The large visible cover of a robotic mower lies in a sunk deck of the body and continues the body's sculpted skin, whose surface and seam lines are given. Places count forward from the drive axle and sideways from the middle. Screws of 3.5 mm come up through the body at 20/±106, 165/±92, 290/±185 and 420/±136 mm. Their seats lie 13 mm below the skin, and 24 mm at the front pair. The deck is 9 mm below the skin and ends at about 370 mm; ahead of it the body drops to a shelf, with a tower under each front seat. Antenna cover, name plate and camera pod fill openings in the cover. The headlights stand 10.5 mm high on the shelf, 2.5 mm under the cover's front edge; the other seams are to be about 1 mm. A hand may lean on it with about 100 N. It stands in sun and rain, and we build 40,000 a year.

Skin and seams are settled, so what remains is wall, fixing and material. This face sees the most sun, and white ASA keeps its colour and stays cooler than a dark one.

A 3 mm wall leaves 6 mm of air over the deck. A hand that leans too hard bends the cover until it rests there, which limits the strain. Ahead of about 370 mm there is no deck: there the front bosses carry the cover, and its edge comes to rest on the headlights after 2.5 mm.

No screw may show. Eight bosses therefore hang from the underside, 7.6 mm at their tips and cored 2.8 mm, and the screws come from below. The cores stop about 2.5 mm under the skin. The front bosses end 24 mm under the skin because the body falls away there.

The underside is cut back at the front to 2.5 mm above the headlights, so that one even gap runs between cover and lamps. Everything draws upward without slides. The mould is fed from the name plate's opening, where the mark is removed and leaves no trace on the face.

The part in CadQuery (millimetres):

```python
"""Top cover."""

import math
import cadquery as cq

COVER = 3  # covers
SEAM = 0.8
PILOT = {2.2: 1.7, 2.9: 2.3, 3.5: 2.8, 4.2: 3.3}  # cored holes for thread-forming screws
BOSS = {2.2: 5, 2.9: 6.4, 3.5: 7.6, 4.2: 9}
SOFT = 99  # rounded as far as half-way to the next point
SKIN = [
    (SOFT, [(392, 0, 227), (420, 0, 216, SOFT), (445, 0, 203, SOFT), (465, 0, 192, SOFT), (482, 0, 181, SOFT), (498, 0, 169, 20), (516, 0, 147, 3), (521, 0, 104, 2), (526, 0, 95, 2), (527, 0, 30)]),
    (SOFT, [(385, 0, 229), (417, 24, 217, SOFT), (442, 36, 203, SOFT), (462, 45, 192, SOFT), (479, 51, 181, SOFT), (494, 55, 169, 20), (512, 57, 147, 3), (518, 59, 104, 2), (523, 60, 95, 2), (524, 60, 30)]),
    (SOFT, [(374, 0, 232), (408, 38, 220, SOFT), (435, 60, 205, SOFT), (456, 78, 193, SOFT), (473, 90, 181, SOFT), (486, 96, 169, 20), (503, 99, 147, 3), (507, 100, 127, 2), (513, 101, 115, 2), (515, 102, 30)]),
    (SOFT, [(362, 0, 235), (392, 52, 224, SOFT), (416, 86, 209, SOFT), (436, 114, 197, SOFT), (453, 136, 186, SOFT), (467, 146, 174, 20), (483, 152, 149, 3), (487, 154, 127, 2), (493, 157, 115, 2), (495, 158, 30)]),
    (SOFT, [(348, 0, 239), (368, 58, 230, SOFT), (388, 96, 217, SOFT), (404, 134, 205, SOFT), (421, 168, 193, SOFT), (437, 193, 181, 20), (453, 207, 152, 3), (458, 211, 128, 2), (465, 216, 116, 2), (467, 218, 30)]),
    (SOFT, [(330, 0, 243), (338, 60, 238, SOFT), (346, 96, 227, 30), (352, 118, 219, 30), (372, 176, 205, SOFT), (388, 225, 189, 20), (400, 250, 156, 3), (403, 257, 129, 2), (406, 265, 116, 2), (407, 267, 30)]),
    (SOFT, [(300, 0, 249), (300, 60, 246, SOFT), (300, 104, 238, 7), (304, 126, 223, 10), (312, 184, 211, SOFT), (318, 234, 193, 18), (322, 255, 161, 3), (323, 263, 114, 9), (323, 267, 100, 9), (323, 269, 30)]),
    (9, [(262, 0, 255), (260, 60, 253, SOFT), (258, 111, 246, 6), (256, 138, 223, 8), (256, 188, 213, SOFT), (260, 226, 193, 14), (256, 245, 166, 4), (248, 253, 112, 6), (248, 262, 99, 3), (248, 265, 30)]),
    (6, [(232, 0, 258), (230, 60, 256, SOFT), (226, 115, 251, 5), (226, 148, 222, 8), (226, 176, 212, SOFT), (230, 201, 195, 10), (228, 219, 177, 8), (230, 238, 116, 12), (228, 261, 100, 3), (228, 264, 30)]),
    (5, [(205, 0, 260), (203, 60, 259, SOFT), (200, 117, 254, 5), (200, 146, 228, 20), (200, 168, 210, SOFT), (202, 185, 196, 10), (203, 196, 186, 4), (212, 214, 118, 26), (204, 259, 101, 3), (203, 263, 30)]),
    (8, [(180, 0, 262), (178, 60, 261, SOFT), (174, 119, 256, 5), (174, 138, 240, 20), (172, 160, 222, SOFT), (168, 179, 206, 20), (164, 193, 197, 4), (173, 212, 120, 26), (180, 254, 101, 3), (177, 259, 30)]),
    (7, [(155, 0, 263), (154, 60, 262, SOFT), (152, 120, 257, 5), (150, 132, 250, 5), (148, 143, 243, 6), (146, 171, 214, 40), (143, 189, 192, 20), (146, 195, 125, 20), (148, 200, 100, 9), (147, 203, 30)]),
    (8, [(130, 0, 263), (130, 60, 262, SOFT), (130, 121, 258, 5), (128, 133, 253, 5), (127, 151, 252, 6), (125, 183, 220, 40), (124, 202, 196, 20), (126, 205, 125, 20), (126, 206, 100, 9), (126, 208, 30)]),
    (SOFT, [(95, 0, 263), (95, 60, 262, SOFT), (95, 121, 258, 5), (95, 132, 256, 5), (92, 181, 266, 7), (90, 222, 245, 15), (93, 236, 224, 20), (95, 239, 125, 20), (95, 240, 100, 9), (95, 242, 30)]),
    (14, [(55, 0, 263), (55, 60, 262, SOFT), (55, 121, 258, 5), (55, 131, 258, 5), (58, 210, 281, 7), (53, 258, 272, 5), (60, 266, 247, 20), (62, 269, 125, 20), (62, 270, 100, 9), (62, 272, 30)]),
    (SOFT, [(0, 0, 261), (0, 60, 260, SOFT), (-2, 119, 257, 5), (-2, 127, 257, 5), (-5, 210, 286, 7), (-4, 262, 278, 5), (-2, 269, 252, 20), (-2, 272, 125, 20), (-2, 273, 100, 9), (-2, 275, 30)]),
    (11, [(-50, 0, 257), (-52, 60, 256, SOFT), (-56, 116, 253, 5), (-56, 124, 254, 5), (-70, 208, 282, 7), (-63, 259, 274, 5), (-69, 265, 250, 20), (-71, 269, 125, 20), (-71, 270, 100, 9), (-71, 272, 30)]),
    (SOFT, [(-85, 0, 253), (-95, 58, 251, SOFT), (-105, 110, 248, 5), (-108, 120, 249, 5), (-120, 166, 262, 7), (-125, 194, 256, 7), (-130, 208, 232, 20), (-134, 215, 135, 10), (-135, 217, 110, 9), (-136, 219, 30)]),
    (25, [(-110, 0, 250), (-132, 52, 247, SOFT), (-156, 100, 242, 5), (-162, 110, 242, 5), (-172, 120, 242, 7), (-187, 130, 238, 7), (-198, 136, 213, 20), (-211, 142, 135, 10), (-215, 144, 120, 9), (-216, 145, 30)]),
    (SOFT, [(-122, 0, 248), (-145, 26, 245, SOFT), (-165, 48, 242, SOFT), (-178, 54, 240, SOFT), (-188, 57, 238, SOFT), (-203, 60, 235, 7), (-214, 62, 211, 20), (-227, 64, 135, 10), (-231, 65, 120, 9), (-232, 65, 30)]),
    (SOFT, [(-128, 0, 247), (-148, 0, 245, SOFT), (-167, 0, 242, SOFT), (-180, 0, 240, SOFT), (-190, 0, 238, SOFT), (-205, 0, 235, 7), (-216, 0, 211, 20), (-228, 0, 135, 10), (-232, 0, 120, 9), (-233, 0, 30)]),
]
OPENING = [(560, 290), (296, 290), (252, 231), (203, 181, 60), (148, 134, 22), (64, 128, 200), (-14, 122, 5), (-2, 92, 5), (66, 83), (47, 45, 8), (44, 0, 200)]
HUMP_SEAM = [(274, 0, 200), (270, 49, 22), (66, 83), (47, 45, 8), (44, 0, 200)]
PLATE_SEAM = [(344, 0, 200), (341, 70, 7), (284, 51, 7), (281, 0, 200)]
POD_SEAM = [(560, 126), (356, 76, 14), (353, 0, 300)]
SHELF = cq.Location((492, 0, 153), (0, 5.4, 0))
LAMP_H = 10.5
LAMP_GAP = 2.5
LAMP_TOP = LAMP_H + LAMP_GAP
LAMP_END = -128
BOSS_L = 24
DECK_DROP = 9  # the body's inner deck follows the skin this much lower
DECK_FRONT = [(388, 185, 30), (356, 215, 20), (356, 300), (-140, 300)]
COVER_SCREWS = [(20, 106), (165, 92), (290, 185), (420, 136)]


def tan(degrees):
    return math.tan(math.radians(degrees))


def whole(half):
    """A symmetric outline from its left half."""
    return [*half, *((p[0], -p[1], *p[2:]) for p in half[::-1] if p[1])]


def pairs(points):
    """Each point on the left and on the right."""
    return [(p[0], side * p[1], *p[2:]) for p in points for side in (1, -1)]


def outline(plane, points, grow=0.0):
    """A closed wire through (x, y, corner radius), anticlockwise, moved outward by grow."""
    corners = []
    for a, p, b in zip([points[-1], *points], points, [*points[1:], points[0]]):
        here = cq.Vector(*p[:2])
        u, v = (here - cq.Vector(*a[:2])).normalized(), (cq.Vector(*b[:2]) - here).normalized()
        turn = math.atan2(u.cross(v).z, u.dot(v))
        tip = here + cq.Vector(u.y + v.y, -u.x - v.x) * (grow / (1 + u.dot(v)))
        if len(p) > 2 and p[2]:
            r = max(p[2] + grow * math.copysign(1, turn), 0.3)
            cut = r * abs(math.tan(turn / 2))
            corners.append((tip - u * cut, tip + (v - u).normalized() * (r / math.cos(turn / 2) - r), tip + v * cut))
        else:
            corners.append((tip,))
    path = plane.moveTo(corners[0][-1].x, corners[0][-1].y)
    for corner in [*corners[1:], corners[0]]:
        path = path.lineTo(corner[0].x, corner[0].y)
        if len(corner) > 1:
            path = path.threePointArc((corner[1].x, corner[1].y), (corner[2].x, corner[2].y))
    return path.close()


def prism(points, z0, z1, grow=0.0):
    """The outline, grown, extruded from z0 to z1."""
    return outline(cq.Workplane("XY", origin=(0, 0, z0)), points, grow).extrude(z1 - z0)


def across(points):
    """A side view's outline (x, z), right through the mower."""
    return outline(cq.Workplane("XZ", origin=(0, 320, 0)), points).extrude(640)


def bore(x, y, mouth, floor, d, draft=0.0, lead=0.4):
    """A hole with a lead-in at its mouth."""
    profile = [(0, mouth), (d / 2 + lead, mouth), (d / 2, mouth + math.copysign(lead, floor - mouth)), (d / 2 - abs(floor - mouth) * tan(draft), floor), (0, floor)]
    return cq.Workplane("XZ").polyline(profile).close().revolve(360, (0, 0), (0, 1)).translate((x, y, 0))


def boss(x, y, tip, root, screw):
    """A screw boss that widens from its tip to its root."""
    r, long = BOSS[screw] / 2, root - tip
    return cq.Solid.makeCone(r, r + long * tan(0.6), long, cq.Vector(x, y, tip), cq.Vector(0, 0, 1))


def pilot(x, y, mouth, floor, screw):
    return bore(x, y, mouth, floor, PILOT[screw], 0.55)


def eased(points, roundings):
    """Control points of a polygon whose corners are rounded, each over the length given."""
    out = [points[0]]
    for a, p, b, r in zip(points, points[1:], points[2:], roundings):
        before, after = ((q - p) * min(r / (q - p).Length, 0.5) for q in (a, b))
        out += [p + before * (1 - t) ** 2 + after * (t * t) for t in (1 / 6, 1 / 2, 5 / 6)]
    return [*out, points[-1]]


def spline(poles):
    """The evenly knotted cubic spline that has these control points, from the first to the last."""
    inner = poles[1:-1]
    last = len(inner) - 2
    points = [poles[0]]
    for k, (a, b, c) in enumerate(zip(inner, inner[1:], inner[2:]), 1):
        before = a + (b - a) * (1 / 2 if k == 1 else 2 / 3)
        after = b + (c - b) * (1 / 2 if k == last else 1 / 3)
        points.append((before + after) * 0.5)
    points.append(poles[-1])
    tangents = [(poles[1] - poles[0]) * 3, (poles[-1] - poles[-2]) * 3]
    return cq.Edge.makeSpline(points, tangents=tangents, parameters=[float(k) for k in range(len(points))], scale=False)


def smoothed(points):
    """Points along the cubic spline that has these control points, one to a span."""
    return [(a + b * 4 + c) * (1 / 6) for a, b, c in zip(points, points[1:], points[2:])]


def flipped(row):
    return [cq.Vector(p.x, -p.y, p.z) for p in row]


def sculpted(meridians, inward=0.0):
    """A symmetric solid lofted through meridians, on a flat hem; inward gives the room inside a wall of that thickness."""
    rows = []
    for _, nodes in meridians:
        row = eased([cq.Vector(*p[:3]) for p in nodes], [p[3] for p in nodes[1:-1]])
        step = (row[1] - row[0]) * 0.5  # one more point, level across the middle line
        rows.append([row[0], row[0] + cq.Vector(step.x, step.y, step.z * step.x**2 / (step.x**2 + step.y**2)), *row[1:]])
    rings = [eased(points, [r for r, _ in meridians])[1:-1] for points in zip(flipped(rows[1]), *rows, flipped(rows[-2]))]
    net = list(zip(*(smoothed(points) for points in rings)))
    sections = []
    for before, row, after in zip([flipped(net[1]), *net], net, [*net[1:], flipped(net[-2])]):
        poles = []
        for k, p in enumerate(row):
            down = (p - row[k - 1] if k else row[1] - p).normalized() + (row[k + 1] - p if k + 1 < len(row) else p - row[k - 1]).normalized()
            j = max(k, 1)
            normal = down.cross((row[j] - before[j]).normalized() + (after[j] - row[j]).normalized()).normalized()
            q = p - (normal if k > 1 else cq.Vector(0, 0, 1)) * inward
            poles.append(cq.Vector(q.x, q.y if k else 0, q.z if k + 1 < len(row) else p.z - inward))
        sections.append(cq.Wire.assembleEdges([spline(poles)]))
    left = cq.Workplane(obj=cq.Solid.makeLoft(sections)).faces("%BSPLINE").val()
    sides = [left, left.mirror("XZ")]
    hem = cq.Wire.assembleEdges([min(side.Edges(), key=lambda e: e.Center().z) for side in sides])
    return cq.Solid.makeSolid(cq.Shell.makeShell([*sides, cq.Face.makeFromWires(hem)])).fix()


skin = sculpted(SKIN)


def height(x, y):
    """The skin's height there, in whole millimetres."""
    line = cq.Edge.makeLine(cq.Vector(x, abs(y), 0), cq.Vector(x, abs(y), 400))
    return round(max(v.Z for v in line.intersect(skin).Vertices()))


def cover_seats():
    """Where the covers' bosses stand: in pockets of the body's deck, or on towers of its shelf."""
    return [(x, y, height(x, y) - (DECK_DROP + 4 if x < DECK_FRONT[0][0] else BOSS_L)) for x, y in pairs(COVER_SCREWS)]


def top_cover_outside():
    outside = cq.Workplane(obj=skin).intersect(prism(whole(OPENING), 140, 300, grow=-SEAM))
    for seam in (PLATE_SEAM, POD_SEAM, [*HUMP_SEAM[:2], (30, 89)]):
        outside = outside.cut(prism(whole(seam), 130, 310, grow=SEAM / 2))
    return outside


def top_cover_room():
    shelf = across([(-700, -200), (120, -200), (120, LAMP_TOP), (LAMP_END + 14, LAMP_TOP, 8), (LAMP_END - 1, SEAM), (-700, SEAM)])
    room = cq.Workplane(obj=sculpted(SKIN, COVER)).union(cq.Workplane(obj=shelf.val().moved(SHELF)))
    for x, y, z in cover_seats():
        room = room.cut(cq.Workplane(obj=boss(x, y, z, z + 50, 3.5)))
        room = room.union(pilot(x, y, z, min(height(x, y) - 2.5, z + 22), 3.5))
    return room


outside = top_cover_outside()
room = top_cover_room()

result = outside.cut(room)
```
